- Inside a tracked carrier, cables from the tail's control panel and from the battery must cross the battery to reach the electronics. This part carries them, so that none lies on the battery or chafes.
- Stands on two posts, one at each side wall. Their tops are 60 mm long fore and aft, with an M6 thread at 227.5 mm each side of the middle. The walls are 475 mm apart.
- Heights from the posts' tops: battery 10 mm below; two brake cables cross about 24 above; the thick cables' terminals on the electronics and the panel lie 50 to 90 above; the hatch cover's underside is over 200 above.
- Cables, side by side: two of 9 mm centred 128 right, eight of 3 mm at 30 left, two of 9 mm at 148 left. Each bundle gets a cable tie.
- The robot jolts; dry inside.
- 60 a year.

The thick leads are stiff, so the bridge should meet them a little above those terminals instead of making them dip. Its top is 103 mm above the posts. That also leaves the brake cables a free way beneath.

It is a hat in 3 mm 5052 aluminium, laser-cut and folded four times, the feet first. The alloy bends without cracking, needs no coat indoors and is light. A width of 60, the same as the posts, gives the cables a long enough rest to lie straight. The legs are 416 apart inside, which leaves feet wide enough for an M6 head, and the part ends 1 mm from each wall. The screw holes are 7 mm.

A pair of 8 × 3 slots flanks each bundle for its tie. The edges that the cables cross are brushed, as a laser leaves them sharp.

The part in build123d (millimetres):

```python
"""Cable bridge. Carries the leads of the tail panel and of the battery over the battery."""

from build123d import *

SHEET = 3
TUB_T = 2.5
BEND_R = 3
TUB_HALF = 240
TUB_IN = TUB_HALF - TUB_T
POST = 20
REAR_POST = 60
POST_Y = TUB_IN - POST / 2
BRIDGE_HALF, BRIDGE_H, BUNDLES = 208, 100, {"Power": (-128, 2, 9), "Control": (30, 8, 3), "Battery": (148, 2, 9)}  # bundle: y, cables, diameter
SPAN_HALF = TUB_IN - 1
SIDES = (-1, 1)  # right, left


def strip(points, t):
    """The section of a sheet that is bent along a line of points; the sheet lies left of the line."""
    p = [Vector(*q) for q in points]
    n = [Vector(0, 0, 1).cross(b - a).normalized() for a, b in zip(p, p[1:])]
    q = [c + (a + b) * t / (1 + a.dot(b)) for c, a, b in zip(p, n[:1] + n, n + n[-1:])]
    face = Face(Wire.make_polygon(p + q[::-1]))
    for k in range(1, len(p) - 1):
        inner, outer = (q[k], p[k]) if n[k - 1].cross(n[k]).Z > 0 else (p[k], q[k])
        for at, r in ((inner, BEND_R), (outer, BEND_R + t)):
            face = face.fillet_2d(r, [face.vertices().sort_by_distance(at)[0]])
    return face


with BuildPart() as bridge:
    extrude(Plane.YZ * strip([(-SPAN_HALF, 0), (-BRIDGE_HALF, 0), (-BRIDGE_HALF, BRIDGE_H), (BRIDGE_HALF, BRIDGE_H), (BRIDGE_HALF, 0), (SPAN_HALF, 0)], SHEET), REAR_POST / 2, both=True)
    with BuildSketch():
        with Locations([(0, s * POST_Y) for s in SIDES]):
            Circle(7 / 2)
        with Locations([(0, y + s * (count * d + SHEET) / 2) for y, count, d in BUNDLES.values() for s in SIDES]):
            Rectangle(8, SHEET)
    extrude(amount=BRIDGE_H + SHEET, mode=Mode.SUBTRACT)

result = bridge.part
```
